This switch works in the boost stage of a 2000 W rectifier, on a 400 V link and with up to 12.5 A from the mains; there are two in each, 200,000 a year. It solders into a row of 1.5 mm holes and gives its heat, about 6 W, to an earthed aluminium wall 7.3 behind that row through a 0.5 insulating pad, which covers the wall from 3.7 above the board upward. Along the wall's foot runs a lip, 5.3 behind the row, that rises 0.4 above the board. A spring presses it 18.4 above the board, the roof is 33 up, and at the board live metal must keep 4 mm from the wall.

A 400 V link asks for a 650 V part, and 6 W through a pad asks for a broad back. I take a bought superjunction MOSFET of 41 mOhm in a TO-247 package, 15.9 x 5 x 21. Its back covers 334 mm², so a pad of 3 W/mK costs 0.5 K/W, or 3 K.

The body stands 7.5 above the board, which puts its middle at 18, where the spring presses. Its top is at 28.5, below the roof.

Straight leads would come down only 2.9 from the wall and 0.9 from its lip. They are therefore formed: 3.5 under the body they slant forward by 4.1, and enter the board 7.3 from the wall. That leaves 5 mm between lead and lip, and keeps the 4 mm as long as the solder lands are no more than 2.6 across. Higher up, clear of the board, the slant passes the lip at 3.3 through air. The part that stays close to the wall is the part with the pad behind it.

The leads sit 5.45 apart, the package's own pitch.

CAD program (CadQuery, mm):

```python
"""Boost MOSFET."""

import math
import cadquery as cq

WALL_Y = 49.5
LEAD_Y = 42.2
LEAD_PITCH = 5.45
TO247 = (15.9, 5, 21)
STAND_OFF = 7.5
PAD_T = 0.5
PIN_DROP = 3
LEAD_W, LEAD_T = 1.1, 0.6
BEND_R = 0.6  # inside radius

back = WALL_Y - PAD_T - LEAD_Y

package = (
    cq.Workplane("XY")
    .box(*TO247, centered=(True, False, False))
    .translate((0, back - TO247[1], STAND_OFF))
    .faces("<Y")
    .workplane(origin=(0, 0, STAND_OFF + TO247[2] - 6))
    .hole(2 * 1.8)
)

# the leads are formed 3.5 under the body
y1, z1 = 0, 1.2
y2, z2 = back - 2.7, STAND_OFF - 3.5
h = LEAD_T / 2
m = h * math.tan(math.atan2(y2 - y1, z2 - z1) / 2)  # mitre at the bends

front = [(y1 - h, -PIN_DROP), (y1 - h, z1 + m), (y2 - h, z2 + m), (y2 - h, STAND_OFF + 1)]
rear = [(y1 + h, -PIN_DROP), (y1 + h, z1 - m), (y2 + h, z2 - m), (y2 + h, STAND_OFF + 1)]


def corner(point):
    """Selects the lead's edge across x at a (y, z) point."""
    return cq.selectors.NearestToPointSelector((0, *point))


lead = (
    cq.Workplane("YZ")
    .workplane(offset=-LEAD_W / 2)
    .polyline(front + rear[::-1])
    .close()
    .extrude(LEAD_W)
)
lead = lead.edges(corner(rear[1]) + corner(front[2])).fillet(BEND_R)
lead = lead.edges(corner(front[1]) + corner(rear[2])).fillet(BEND_R + LEAD_T)

for i in (-1, 0, 1):
    package = package.union(lead.translate((i * LEAD_PITCH, 0, 0)))

result = package
```
